The panel closes the front of a rack-mounted RF generator, 216 mm wide and 130 mm high, whose sheet covers begin 6.2 mm behind the panel's front face; 500 are needed a year. From each side a 3 mm thick ear reaches in behind it with a tongue 28 mm wide and 120 mm high, backed by a steel frame 6 mm behind the front face, and M5 screws from behind clamp frame, tongue and panel to two handles (200 N pull each) at x ±91.5, y ±51.5 from the middle of the face. A status board sits 6 mm behind the face on four M3 points at x -27 and 43, y -11 and 33, with an upright 2.9 x 7.8 mm socket at (35, 12) and six 3 mm lights in an even row from (-1.8, 25.3) to (-17.0, -3.2), and an adhesive film 127 mm high needs a flat front.

Everything that runs the full width can come from a profile, so I saw the panel from a 6063-T6 extrusion and machine only the holes and one slot.

The profile is a 3 mm wall with a rib, 4.5 mm wide and 3 mm deep, along the top and bottom of its back. The ribs leave 121 mm for the 120 mm tongues. They are as deep as the tongues are thick; without them a 3 mm slit would stay open above and below. They stop 0.2 mm short of the covers. The front edges are rounded to 1.5 mm, which leaves exactly 127 mm flat for the film.

A pull on the handles goes through the screws into the frame. The panel is only clamped, so 3 mm is enough there.

Press-in standoffs and lights share one hole size, 4.2 mm, and so one drill. The 4 x 9 mm slot leaves about 0.6 mm along the socket's sides, but its corners are rounded to 1.6 mm and leave only 0.15 mm at the socket's square ones, so centre the socket in the slot before the board's screws are tightened.

CAD program (build123d, mm):

```python
"""Front panel. An extruded strip; the ears' tongues lie between the ribs on its back.

The origin is the middle of the wall's back: the front face is at z = 3, the ribs end at z = -3, and y points up.
"""

from math import radians, tan
from build123d import *

WIDTH = 216
HEIGHT = 130
CLEAR = {3: 3.4, 4: 4.5, 5: 5.5}
CLINCH = {3: 4.2, 4: 5.4}
PANEL_T, PANEL_R, PANEL_RIB, EAR_T = 3, 1.5, 4.5, 3
FRAME_Y = PANEL_T + EAR_T
HANDLE_X = 91.5
HANDLE_PITCH = 103
SLANT = 28
LEDS = [(-15.3 + z * tan(radians(SLANT)), z) for z in (25.3 - 5.7 * i for i in range(6))]
SERVICE, SERVICE_SLOT = (35, 12), (4, 9)  # USB Micro-B, upright
STATUS_AT = (8, 11)
STATUS_HOLES = [(STATUS_AT[0] + x, STATUS_AT[1] + z) for x in (-35, 35) for z in (-22, 22)]
ON = (Align.CENTER, Align.CENTER, Align.MIN)
CUT = Mode.SUBTRACT


def grid(dx, dy, about=(0, 0)):
    """The corners of a rectangle, or the ends of a line."""
    return sorted({(about[0] + i * dx / 2, about[1] + k * dy / 2) for i in (-1, 1) for k in (-1, 1)})


HANDLE_HOLES = grid(2 * HANDLE_X, HANDLE_PITCH)


def holes(places, d, depth=4):
    with Locations(*places):
        Hole(d / 2, depth)


def block(size, *places, mode=Mode.ADD):
    with Locations(*places or [Pos()]):
        Box(*size, align=ON, mode=mode)


def window(size, radius, *places, depth=4):
    with BuildSketch(*places) as opening:
        RectangleRounded(*size, radius)
    extrude(opening.sketch, depth, both=True, mode=CUT)


with BuildPart() as panel:
    block((WIDTH, HEIGHT, FRAME_Y), (0, 0, -EAR_T))
    fillet(panel.edges().filter_by(Axis.X).group_by(Axis.Z)[-1], PANEL_R)
    block((WIDTH, HEIGHT - 2 * PANEL_RIB, EAR_T), (0, 0, -EAR_T), mode=CUT)
    holes(HANDLE_HOLES, CLEAR[5])
    holes(STATUS_HOLES + LEDS, CLINCH[3])
    window(SERVICE_SLOT, 1.6, Pos(*SERVICE))

result = panel.part
```
